Top of a mast, two a year: this piece joins an inertial sensor with compass to an upright aluminium tube.

The tube is 11.11 mm in diameter. A 3 mm cross pin passes through it from side to side, 28 mm below its top end. The sensor is a case 41 mm wide, 52 mm long and 33 mm high, of 70 g. It has two M3 threads, 8 mm deep, in its underside. From the tube's axis they lie 15 mm right and 18 mm forward, and 15 mm left and 18 mm back.

The sensor must sit level and square to the pin, and must not wobble, since it measures tilt. Its underside may be up to 40 mm above the tube's end. Magnetic material near it is unwelcome. Allow for rain, sun and a 20 N knock on the sensor.

At two a year, a socket with a plate on top is a natural print. PETG is non-magnetic and stands rain. I print it upside down with the plate on the bed, so the face under the sensor comes out flat and needs no support.

The plate is 52 × 56 mm and 8 mm thick, a little larger than the sensor. Two 3.4 mm holes take M3 screws from below.

The socket is 22 mm across. Its bore is drilled to 11.2 mm after printing, because a printed hole is not true enough to stop a wobble. Drilling alone doesn't stop it either: 0.09 mm of play is left round the tube, and the head can rock on its pin by about 0.1° each way, which misses the need. So I fill the gap with epoxy when the head goes onto the tube, and leave it to set with the pin in and the plate level. The head then stays on its tube for good, but the sensor still comes off by its two screws. The tube goes in 38 mm, and the pin crosses 10 mm above the mouth. A knock of 20 N at the sensor's middle gives about 1.5 N m at the mouth, or 1.5 MPa in the socket's wall, low enough even across the printed layers. A 3 mm fillet joins socket and plate.

The part in build123d (millimetres):

```python
"""Sensor head, set on its tube in epoxy with the pin in and the plate level. The socket's mouth lies on z = 0 and the tube's top end at z = 38; x points right, y forward."""

import math
from functools import cache
from build123d import *

SIDES = (-1, 1)
CLEAR = {3: 3.4, 4: 4.5, 5: 5.5, 6: 6.6}
MAST_SOCKET_D = 22
MAST_BORE = 11.2
FOOT_H = 46
FOOT_FLOOR = 8
MAST_GRIP = FOOT_H - FOOT_FLOOR
PIN_D = 3
PIN_AT = 28
IMU_HEAD_H = 58
IMU_PLATE = (52, 56, 8)
IMU_SCREWS = (15, 18)
UP = (Align.CENTER, Align.CENTER, Align.MIN)
CUT = Mode.SUBTRACT


def chamfered(profile):
    """A turned outline of (diameter, z) or (diameter, z, chamfer) corners as (radius, z) points."""
    points, out = [Vector(c[0] / 2, c[1]) for c in profile], []
    for k, (corner, p) in enumerate(zip(profile, points)):
        neighbours = points[k - 1], points[(k + 1) % len(points)]
        out += [p + (q - p).normalized() * corner[2] for q in neighbours] if len(corner) > 2 else [p]
    return [(p.X, p.Y) for p in out]


def half_section(profile):
    with BuildSketch(Plane.XZ) as section:
        with BuildLine():
            Polyline(chamfered(profile), close=True)
        make_face()
    return section.sketch


def point_of(d):
    """The length of a twist drill's point."""
    return d / 2 / math.tan(math.radians(59))


@cache
def drilled(d, depth):
    """A blind hole that runs down from z = 0."""
    with BuildPart() as hole:
        revolve(half_section([(0, 0), (d, 0), (d, -depth), (0, -depth - point_of(d))]), Axis.Z)
    return hole.part


def facing(point, way):
    """A place whose z axis points that way."""
    return Plane(point, z_dir=way).location


def head_socket(height):
    with BuildPart() as socket:
        Cylinder(MAST_SOCKET_D / 2, height, align=UP)
        with Locations(facing((0, 0, 0), (0, 0, -1))):
            add(drilled(MAST_BORE, MAST_GRIP), mode=CUT)
        chamfer(socket.edges().group_by(Axis.Z)[0], 0.8)
        with Locations(facing((0, 0, MAST_GRIP - PIN_AT), (1, 0, 0))):
            Cylinder(PIN_D / 2, MAST_SOCKET_D, mode=CUT)
    return socket.part


IMU_BOLTS = [(s * IMU_SCREWS[0], s * IMU_SCREWS[1]) for s in SIDES]

with BuildPart() as head:
    add(head_socket(IMU_HEAD_H))
    with BuildSketch(Plane.XY.offset(IMU_HEAD_H)):
        RectangleRounded(*IMU_PLATE[:2], 5)
        with Locations(*IMU_BOLTS):
            Circle(CLEAR[3] / 2, mode=CUT)
    extrude(amount=-IMU_PLATE[2])
    fillet(head.edges().filter_by(GeomType.CIRCLE).filter_by(lambda e: abs(e.radius - MAST_SOCKET_D / 2) < 0.01).sort_by(Axis.Z)[-1], 3)

result = head.part
```
